Where the lid of a vehicle's chassis meets its rear skirt, the lid's edge juts out past the skirt, and a gap shows under it. A trim band should fill that step and cover the gap round the rear half.

Heights are from the floor, the rest from the vehicle's centre.
- Lid: 500 × 700 mm outline with R50 corners, underside 255 high. The band should be flush with it.
- Skirt behind the band: outer face 1.75 mm inside that outline, upper edge 254 high.
- M4 screws pass through band and skirt into nuts, 244 high: one on each side, 85 back, and two in the rear face at ±118.
- Sensor heads on the sides, 23 mm across, centred 188 high, must stay uncovered.
- A matching band covers the front half.
- Hands touch it; no load beyond knocks. 60 a year.

Flush with the lid and clear of the skirt leaves 1.75 mm. DC01 sheet of 1.5 mm fills that and keeps 0.25 mm for paint. The band is laser-cut flat and rolled at two corners to R50 outside, so it follows the lid's outline.

Its height comes from its neighbours. The sensor heads reach up to 199.5 mm, so the lower edge is at 205. The upper edge is at 254, level with the skirt's and 1 mm under the lid. That 1 mm gap stays open, so the band as drawn fails to cover it. The upper edge must rise by 0.75 mm to 254.75, on the front band too, which leaves 0.25 mm for paint under the lid. The four screw heads stay in sight on the band. Each end stops 0.5 mm short of the vehicle's middle, which leaves an even 1 mm seam to the front band.

Four 5.5 mm holes take the M4 screws with enough play to line the band up before tightening. The outer edges have a 0.3 mm chamfer, made before painting, because a sharp edge would catch hands and shed its paint.

CAD program (CadQuery, mm):

```python
"""Rear rim, the trim band of the rear half. Origin: on the floor, at the vehicle's centre; the front is at -y.
It is drawn at the front, and takes its place at the rear after half a turn about z."""

import cadquery as cq

WIDTH, LENGTH, CORNER_R = 500, 700, 50
SKIN = 1.5  # sheet of all covers
EDGE_BREAK = 0.3  # chamfer on the cut edges that a hand meets, made before the coat
SKIRT_SEAM = 1  # the halves of skirt and rim meet at the sides
RIM_Z = 205
LID_LUG_X = 118
LID_LUG_Y = 85
LID_LUG_SCREW = 11
RIVET_NUT_HT = 1  # head thickness
FRAME_Z = 254  # top of the rails
FRAME_SEAT = FRAME_Z + RIVET_NUT_HT  # what is screwed to a tube stands on the heads of its rivet nuts
CLEAR = {2.5: 2.9, 3: 3.4, 4: 4.5, 5: 5.5, 6: 6.6, 8: 9}
LOOSE_M4 = CLEAR[5]  # where a cover is set true before it is tightened


def half_plan(inset, length):
    """A block within the body's outline moved in by inset, from the front face back over this length."""
    return (
        cq.Workplane("XY", origin=(0, inset - LENGTH / 2, RIM_Z))
        .box(WIDTH - 2 * inset, length, FRAME_Z - RIM_Z, centered=(True, False, False))
        .edges("|Z and <Y")
        .fillet(CORNER_R - inset)
    )


SCREW_Z = FRAME_SEAT - LID_LUG_SCREW

side_holes = (
    cq.Workplane("YZ")
    .center(-LID_LUG_Y, SCREW_Z)
    .circle(LOOSE_M4 / 2)
    .extrude(WIDTH, both=True)
)
end_holes = (
    cq.Workplane("XZ")
    .pushPoints([(-LID_LUG_X, SCREW_Z), (LID_LUG_X, SCREW_Z)])
    .circle(LOOSE_M4 / 2)
    .extrude(LENGTH)
)

# the outer edges are broken all round, the seam's upright edges too
rim = (
    half_plan(0, (LENGTH - SKIRT_SEAM) / 2)
    .edges("(>Z or <Z or (|Z and >Y)) and (not (|X and >Y))")
    .chamfer(EDGE_BREAK)
    .cut(half_plan(SKIN, LENGTH / 2))
    .cut(side_holes)
    .cut(end_holes)
)

result = rim
```
